This plate links the pelvis of a powered exoskeleton to the wearer's belt and braces the foot of its spine. The datum is the middle of a level row of four M5 nuts on a vertical face, 26 and 48 mm to each side; above it the spine has a face that leans back 15 degrees, with M4 threads 10 mm to each side, at 86.6 mm up and 18.9 back and at 129.1 up and 30.3 back. A 25 mm belt pulls forward at each side, about 127 mm out and 86 mm up, with up to 400 N from the hip drives; we need 40 plates a year for use in a dry laboratory.

Two mounting faces at 15° and two belt ends that point forward suit one bent sheet: laser-cut 5052-H32, which bends well, with an inside radius of 8 mm.

The belt sets the thickness. Each wing is 44 mm wide and turns forward by 28°. 400 N at 41 mm beyond the bend gives 16.4 N m, and over 44 × 6²/6 = 264 mm³ that is 62 MPa, against a yield point near 190. The strips beside the vents carry more, an estimated 110 MPa, still to be tested. 4 mm sheet would multiply these stresses by 2.25 and take the strips past yield, so the plate is 6 mm.

The belt slots are 27 × 4.5 mm, 9 mm from the wings' ends. Slanted vents, 4.5 mm wide, let air to the wearer's back and stay clear of the screws.

The part in FreeCAD (millimetres):

```python
"""Lumbar plate, with y up and z forward. The middle of the row of nuts lies at (0, 76, 0), on the foot's rear face."""

import FreeCAD as App
import Part
from FreeCAD import Vector
from math import atan2, cos, degrees, dist, radians, sin, tan

CLEAR = {2: 2.4, 3: 3.4, 4: 4.5, 5: 5.5, 6: 6.6}
THIN, THICK, HOOK_T = 3, 4, 6  # the sheets of 5052
BEND_RADIUS = {THIN: 4, THICK: 5, HOOK_T: 8}
LUMBAR_FOOT = 65
LUMBAR_KNEE = 91
LUMBAR_LEAN = 15
LUMBAR_T, LUMBAR_SLOT = HOOK_T, 4.5  # its wings pass the hip drives' peak torque to the wearer's belt, about 400 N each
LUMBAR_SCREWS = [(x, 76) for x in (-48, -26, 26, 48)]
LUMBAR_NOTCHES, LUMBAR_NOTCH_TOP = (-10, 10), 76.5
DOME_SCREWS = [(x, t) for x in (-10, 10) for t in (72, 116)]


def polar(r, angle):
    return r * cos(radians(angle)), r * sin(radians(angle))


def outline(*corners):
    """A closed outline through corners (x, y) or (x, y, radius)."""
    rounds = []
    for i, (x, y, *radius) in enumerate(corners):
        r = radius[0] if radius else 0
        corner = Vector(x, y, 0)
        before = (Vector(*corners[i - 1][:2]) - corner).normalize()
        after = (Vector(*corners[(i + 1) % len(corners)][:2]) - corner).normalize()
        half = before.getAngle(after) / 2
        middle = corner + (before + after).normalize() * (r / sin(half) - r)
        rounds.append((r, corner + before * (r / tan(half)), middle, corner + after * (r / tan(half))))
    edges = []
    for (r, start, middle, end), following in zip(rounds, rounds[1:] + rounds[:1]):
        if r:
            edges.append(Part.Arc(start, middle, end).toShape())
        edges.append(Part.LineSegment(end, following[1]).toShape())
    return Part.Face(Part.Wire(edges))


def symmetric(*half):
    """An outline from the corners of its +x half."""
    return outline(*half, *[(-c[0], *c[1:]) for c in reversed(half)])


def circle(x, y, diameter):
    return Part.Face(Part.Wire(Part.Circle(Vector(x, y, 0), Vector(0, 0, 1), diameter / 2).toShape()))


def slot(a, b, width):
    """A slot whose round ends are centred on a and b."""
    a, b = Vector(*a), Vector(*b)
    along = (b - a).normalize() * (width / 2)
    side = Vector(-along.y, along.x, 0)
    return Part.Face(Part.Wire([
        Part.LineSegment(a - side, b - side).toShape(),
        Part.Arc(b - side, b + along, b + side).toShape(),
        Part.LineSegment(b + side, a + side).toShape(),
        Part.Arc(a + side, a - along, a - side).toShape(),
    ]))


def louvres(field, angle, pitch, width, shortest=8):
    """Parallel slots that fill the convex field, whose corners run anticlockwise."""
    along, across, slots = Vector(*polar(1, angle)), Vector(*polar(1, angle + 90)), []
    for k in range(-20, 21):
        start, low, high = across * (k * pitch), -1000, 1000
        for a, b in zip(field, field[1:] + field[:1]):
            inward = Vector(a[1] - b[1], b[0] - a[0], 0)
            rate, room = inward.dot(along), inward.dot(start - Vector(*a))
            low, high = (max(low, -room / rate), high) if rate > 0 else (low, min(high, -room / rate))
        if high - low > shortest:
            slots.append(slot(start + along * low, start + along * high, width))
    return slots


def folded(panel, t, plane=App.Placement()):
    """The solids of a bent sheet. A panel is (outline, holes, flaps); a flap is (a, b, angle, panel), lies to the left of the edge a to b and is drawn from a."""
    sheet, holes, flaps = panel
    solid = sheet.extrude(Vector(0, 0, t))
    if holes:
        solid = solid.cut([hole.extrude(Vector(0, 0, t)) for hole in holes])
    solids = [solid.transformed(plane.toMatrix())]
    for a, b, angle, flap in flaps:
        turn = degrees(atan2(b[1] - a[1], b[0] - a[0]))
        edge = plane * App.Placement(Vector(*a), App.Rotation(Vector(0, 0, 1), turn))
        height = t + BEND_RADIUS[t] if angle > 0 else -BEND_RADIUS[t]
        axis = Vector(1 if angle > 0 else -1, 0, 0)
        length = dist(a, b)
        cut_edge = Part.Face(Part.makePolygon([Vector(0, 0, 0), Vector(length, 0, 0), Vector(length, 0, t), Vector(0, 0, t), Vector(0, 0, 0)]))
        bend = cut_edge.revolve(Vector(0, 0, height), axis, abs(angle))
        beyond = edge * App.Placement(Vector(0, 0, 0), App.Rotation(Vector(1, 0, 0), angle), Vector(0, 0, height))
        solids += [bend.transformed(edge.toMatrix()), *folded(flap, t, beyond)]
    return solids


def tab(width, length, taper=0, shear=0, strap=0, inset=6, slit=4):
    """A flap with round corners, and a slot for a strap near its end."""
    sheet = outline((0, 0), (width, 0), (width - taper + shear, length, 3), (taper + shear, length, 3))
    holes = []
    if strap:
        x, y = width / 2 + shear * (1 - inset / length), length - inset
        reach = (strap - slit) / 2
        holes.append(slot((x - reach, y), (x + reach, y), slit))
    return sheet, holes, []


LUMBAR_BEND = (-63, LUMBAR_KNEE), (63, LUMBAR_KNEE), -LUMBAR_LEAN


def flat_lumbar_plate():
    leaning = symmetric((63, 0), (84, 44), (84, 88), (30, 108, 20), (17, 131, 14))
    vents = louvres([(22, 18), (53, 18), (67, 47), (67, 74), (32, 84), (22, 84)], 60, 11, LUMBAR_SLOT)
    vents += [v.mirror(Vector(0, 0, 0), Vector(1, 0, 0)) for v in vents]
    holes = vents + [circle(x, t, CLEAR[4]) for x, t in DOME_SCREWS]
    # the leaning panel is drawn from the left end of its bend
    middle = Vector(63, 0, 0)
    leaning, holes = leaning.translated(middle), [h.translated(middle) for h in holes]
    wing = tab(44, 50, taper=2, strap=27, inset=9, slit=LUMBAR_SLOT)
    wings = [((147, 88), (147, 44), 28, wing), ((-21, 44), (-21, 88), 28, wing)]
    foot = symmetric((62, LUMBAR_FOOT, 3), (63, LUMBAR_KNEE))
    foot_holes = [slot((x, LUMBAR_FOOT), (x, LUMBAR_NOTCH_TOP), LUMBAR_SLOT) for x in LUMBAR_NOTCHES]
    foot_holes += [circle(x, y, CLEAR[5]) for x, y in LUMBAR_SCREWS]
    return foot, foot_holes, [(*LUMBAR_BEND, (leaning, holes, wings))]


solids = folded(flat_lumbar_plate(), LUMBAR_T)
plate = solids[0].multiFuse(solids[1:]).removeSplitter()

result = plate
Part.show(result)
```
